- Under a hoist's pocket wheel, guide both falls of a 10 mm chain (links 33.5 mm wide) and free links that stick in the wheel.
- Datum: wheel axis; x toward the load, y up, mm.
- Wheel: diameter 108, with a middle groove of diameter 60, 12 wide.
- Falls: load at x = 44.5, slack at −48. Empty, the hoist leans, and chain hangs 20° toward −x.
- Chain bag's rim, hoist upright: x = −212 to −38.
- Frame: underside at y = −96, M8 threads at x = −27 and 48, 31 to either side of the middle. Room above the underside: 46 wide, from x = −94 (−98 beside the guide roller) to 72, and open toward −x where y is below −60. Below the underside: 82 wide.
- Guide roller in that room: diameter 41, axis at (−75.5, 0).
- A limit paddle pivots at (−16, −125). Its flat top, 11 above the pivot, must stop after 6.8° either way.
- Rubbing and knocks at 130 mm/s, no lifting load.
- 3,000 a year.

Two bent, cross-shaped passages in one block are hard to mill, so the guide is investment-cast. 42CrMo4, hardened to 38 HRC, resists the rubbing links.

Along the wheel's axis, the crosses leave 1.5 mm on each side of the wire and 0.75 mm beside the links' width, so the chain can't twist. Both passages flare by 21° toward −x, for the 20° lean.

Upright, slack chain falling from x = −48 would reach −31 and strike the bag's rim at −38. The far wall of its passage therefore slopes too, and ends at −57.

The block follows the wheel at 1.5 mm. A 9 mm wide stripper reaches into the wheel's groove, 2 mm off its floor, and pushes out links that stick.

The 7 mm flange ends 91.5 mm to either side of the paddle's pivot and 11 mm above its top, so its ends stop the paddle at the angle asked for. Recesses in both sides thin the heavy walls beside the crosses.

The model, in CadQuery:

```python
"""Chain guide, drawn from the hoist's suspension pin: the wheel's axis, the brief's datum, lies at MAIN."""

import cadquery as cq
from math import cos, hypot, pi, radians, sin, sqrt, tan

LEAN = 20
WIRE, PITCH, LINK_W, POCKETS = 10, 30, 33.5, 5
PITCH_R = hypot(PITCH / sin(pi / 2 / POCKETS), WIRE / cos(pi / 2 / POCKETS)) / 2
FLAT_R = sqrt(PITCH_R**2 - ((PITCH + WIRE) / 2) ** 2)
WHEEL_D = 108
WHEEL_GROOVE_D = 60
MAIN = (-48, -140)
DIE_R = 1.5
PLATE_IN = 41
FRAME_BOTTOM = -236
THROAT_FAR = 24
GUIDE_T, GUIDE_HALF, GUIDE_TOP, GUIDE_NEAR, CHUTE_LIP = 7, 20.5, -164, -155.5, -235
GUIDE_SCREWS = [(x, z) for x in (-75, 0) for z in (-31, 31)]
LIMIT = (-64, -265)


def guide_passage(x, knee, lip=None):
    """A cross, flared from its knee by the body's lean. With a lip its far wall slopes too, as a chute."""
    bottom, top = FRAME_BOTTOM - GUIDE_T, -150
    cross = cq.Workplane("XY")
    for half, depth in ((LINK_W / 2 + 2, WIRE / 2 + 1.5), (WIRE / 2 + 2, LINK_W / 2 + 0.75)):
        flare, far = (knee - bottom) * tan(radians(LEAN + 1)), x + half + 3
        mouth = far - (top - lip) * tan(radians(LEAN)) if lip else far
        points = [(far, top), (x - half, top), (x - half, knee), (x - half - flare, bottom), (mouth, bottom)]
        if lip:
            points.append((mouth, lip))
        slab = cq.Workplane("XY", origin=(0, 0, -depth)).polyline(points).close().extrude(2 * depth)
        if lip:
            slab = slab.edges(cq.selectors.NearestToPointSelector((mouth, lip, 0))).fillet(30)
        cross = cross.union(slab)
    return cross.edges().filter(lambda e: abs(e.tangentAt(0.5).y) > 0.5).fillet(DIE_R)


def guide_passages():
    """For the load's fall, and for the slack one, which the chute leads clear of the bag's rim also when a load pulls the body upright."""
    return guide_passage(MAIN[0] + FLAT_R, -174), guide_passage(MAIN[0] - PITCH_R + 1, -151, CHUTE_LIP)


def guide_recesses():
    """They thin the walls beside the crosses."""
    recesses = []
    for corners in (
        [(-110, -231), (-38, -231), (-26, -200), (-99, -200)],
        [(-136, -222), (-115, -169), (-136, -169)],
    ):
        sketch = cq.Sketch().polygon([*corners, corners[0]]).vertices().fillet(3)
        recess = (
            cq.Workplane("XY", origin=(0, 0, -GUIDE_HALF))
            .placeSketch(sketch)
            .extrude(GUIDE_HALF - 11, taper=2)
            .faces(">Z")
            .edges()
            .fillet(2)
        )
        recesses += [recess, recess.mirror("XY")]
    return recesses


def guide_casting():
    bottom = FRAME_BOTTOM - GUIDE_T
    far = THROAT_FAR - 1.5
    body = (
        cq.Workplane("XY", origin=(0, 0, -GUIDE_HALF))
        .polyline([
            (far, bottom), (far, GUIDE_TOP), (-140.5, GUIDE_TOP),
            (-140.5, -202), (GUIDE_NEAR, -202), (GUIDE_NEAR, bottom),
        ])
        .close()
        .extrude(2 * GUIDE_HALF)
        .edges("|Z and >Y").fillet(3)
        .edges(cq.selectors.NearestToPointSelector((-140.5, -202, 0))).fillet(3)
        .edges(cq.selectors.NearestToPointSelector((GUIDE_NEAR, -202, 0))).fillet(4)
    )
    rounded = (
        cq.Workplane("ZX", origin=((far - 170) / 2, bottom, 0))
        .rect(2 * GUIDE_HALF, far + 170)
        .extrude(GUIDE_TOP - bottom)
        .edges("|Y").fillet(2)
    )
    # its ends stop the paddle
    plate = (
        cq.Workplane("ZX", origin=(LIMIT[0], bottom, 0))
        .rect(2 * PLATE_IN - 1, 2 * (LIMIT[0] - GUIDE_NEAR))
        .extrude(GUIDE_T)
        .edges("|Y").fillet(6)
    )
    wheel = cq.Workplane("XY", origin=(*MAIN, -GUIDE_HALF)).circle((WHEEL_D + 3) / 2).extrude(2 * GUIDE_HALF)
    # The stripper reaches into the wheel's groove
    stripper = cq.Workplane("XY", origin=(*MAIN, -4.5)).moveTo(-40, -60).rect(64, 36, centered=False).extrude(9)
    groove = cq.Workplane("XY", origin=(*MAIN, -5)).circle((WHEEL_GROOVE_D + 4) / 2).extrude(10)

    body = body.intersect(rounded).union(plate).cut(wheel).union(stripper).cut(groove)

    # The inside corners: around the body on its plate, and around the stripper's root
    plate_corners = cq.selectors.BoxSelector(
        (-150, FRAME_BOTTOM - 0.1, -GUIDE_HALF - 0.5), (far + 0.5, FRAME_BOTTOM + 0.1, GUIDE_HALF + 0.5)
    )
    stripper_corners = cq.selectors.BoxSelector((-90, -195, -5), (-20, -178, 5))
    body = body.edges(plate_corners + stripper_corners).fillet(1)

    for tool in (*guide_passages(), *guide_recesses()):
        body = body.cut(tool)
    return body


result = (
    guide_casting()
    .copyWorkplane(cq.Workplane("XZ", origin=(0, FRAME_BOTTOM - GUIDE_T, 0)))
    .pushPoints(GUIDE_SCREWS)
    .cskHole(9, 18, 90)
)
```
